A mobile robot needs a stand between its front castors for a laser scanner and the front of an electronics tray. Datum: floor, midway between the drive wheels; the front is -y.

- It stands on a steel base plate whose top is at z 39.35, with tapped M6 holes at (±24, -222) and (±45, -93).
- On top, at z 109.5, it takes the scanner bracket's four M4 screws at (±50, -193) and (±50, -177), and two M4 tray pillars at (±50, -146).
- Castor wheels sweep circles of 59 mm radius about (±96, -176), up to z 88. Their moving arms begin at x ±64.
- A battery strap behind it ends at y -83.
- Load: about 2 kg, with the shocks of door sills. The scanner must not shake.

Needed: 500 a year.

The job is a level table 70 mm above the base plate, squeezed between two swinging castors. A single strip of 3.42 mm mild steel, laser cut and bent four times into a hat, gives table, legs and feet in one piece. Two broad legs make it stiff enough for the scanner.

The castors decide the plan. The table and rear leg are 120 mm wide, which stays 4 mm inside the castor arms. At that width the front leg's corner would be only 46 mm from the castor's axis, inside the 59 mm sweep. So the front leg and foot narrow to 76 mm, which puts the corner 65 mm away. The rear foot ends at y -84, just ahead of the battery strap.

Each foot takes two M6 screws from above. The six M4 points on top are self-clinching nuts, since nobody can hold a loose nut under the table once it stands. Powder coating follows.

CAD program (build123d, mm):

```python
"""Lidar bridge."""

import math
from itertools import pairwise
from build123d import *

WALL = 3  # of the robot's plastic covers, whose tabs lie under the base plate
CLEARANCE = 30
LIDAR_Y = -185
FRAME_T = 3.42
BASE_T = 6.35
PLATE_T = 9.53
CLEAR = {3: 3.4, 4: 4.5, 5: 5.5, 6: 6.6, 8: 9}  # clearance holes, ISO 273 medium
CLINCH = {3: 4.2, 4: 5.4, 5: 6.4, 6: 8.7}  # holes for self-clinching nuts and standoffs
BASE_Z = CLEARANCE + WALL
FLOOR_Z = BASE_Z + BASE_T
CASTOR_H = 100
BRIDGE_TOP = CASTOR_H + PLATE_T
BRIDGE_Y, BRIDGE_HALF, BRIDGE_SCREWS = (-230, -208, -106.5, -84), (38, 60), [(s * x, y) for x, y in ((24, -222), (45, -93)) for s in (-1, 1)]  # the lidar's bridge
LIDAR_FEET = (100, 16)
TRAY_SCREWS = [(-50, -146), (50, -146), (-78, 130), (78, 130), (0, 192)]
SIDES = (-1, 1)


def grid(size, centre=(0, 0)):
    return [(centre[0] + i * size[0] / 2, centre[1] + k * size[1] / 2) for i in SIDES for k in SIDES]


def section(rows):
    """A closed outline through rows of (x, y) or (x, y, corner radius)."""
    with BuildSketch() as sketch:
        corners = [row[:2] for row in rows]
        Polygon(*corners[:: 1 if sum(a[0] * b[1] - b[0] * a[1] for a, b in pairwise(corners + corners[:1])) > 0 else -1], align=None)
        for x, y, radius in (row for row in rows if len(row) > 2):
            fillet(sketch.vertices().sort_by_distance((x, y, 0))[0], radius)
    return sketch.sketch


def beside(rows, wall):
    """The line that runs one wall to the right of rows."""
    ways = [(Vector(b[:2]) - Vector(a[:2])).normalized() for a, b in pairwise(rows)]
    out = []
    for row, a, b in zip(rows, ways[:1] + ways, ways + ways[-1:]):
        p = Vector(row[:2]) + Vector(a.Y + b.Y, -a.X - b.X) * (wall / (1 + a.dot(b)))
        out.append((p.X, p.Y, *(r + math.copysign(1, a.cross(b).Z) * wall for r in row[2:])))
    return out


def strip(rows, wall):
    """The section of a wall whose left face follows rows."""
    return section(rows + beside(rows, wall)[::-1])


def prism(rows, low, high, plane=Plane.XY):
    with BuildPart() as solid:
        with BuildSketch(plane.offset(low)):
            add(section(rows))
        extrude(amount=high - low, dir=plane.z_dir)
    return solid.part


def folded(path, thickness, width, plane=Plane.YZ):
    """Bent sheet whose left face follows path, with inside radii of one thickness."""
    turns = [(Vector(b) - Vector(a)).cross(Vector(c) - Vector(b)).Z for a, b, c in zip(path, path[1:], path[2:])]
    rows = [path[0], *((*p, thickness * (1 if turn > 0 else 2)) for p, turn in zip(path[1:], turns)), path[-1]]
    with BuildPart() as sheet:
        with BuildSketch(plane):
            add(strip(rows, thickness))
        extrude(amount=width / 2, both=True)
    return sheet.part


def mirrored(rows):
    """A whole outline from its +x half."""
    return rows + [(-row[0], *row[1:]) for row in reversed(rows)]


def drilled(*groups):
    """Circles for groups of (points, diameter)."""
    with BuildSketch() as holes:
        for points, d in groups:
            with Locations(*points):
                Circle(d / 2)
    return holes.sketch


(a, b, c, d), (narrow, wide), foot = BRIDGE_Y, BRIDGE_HALF, FLOOR_Z + FRAME_T
with BuildPart() as bridge:
    add(folded([(a, foot), (b, foot), (b, BRIDGE_TOP), (c, BRIDGE_TOP), (c, foot), (d, foot)], FRAME_T, 2 * wide))
    add(prism(mirrored([(narrow, a, 4), (narrow, b + 8), (wide, b + 8, 4), (wide, d, 4)]), FLOOR_Z, BRIDGE_TOP), mode=Mode.INTERSECT)
    with BuildSketch(Plane.XY.offset(FLOOR_Z)):
        add(drilled((BRIDGE_SCREWS, CLEAR[6]), (TRAY_SCREWS[:2] + grid(LIDAR_FEET, (0, LIDAR_Y)), CLINCH[4])))
    extrude(amount=BRIDGE_TOP - FLOOR_Z, mode=Mode.SUBTRACT)

result = bridge.part
```
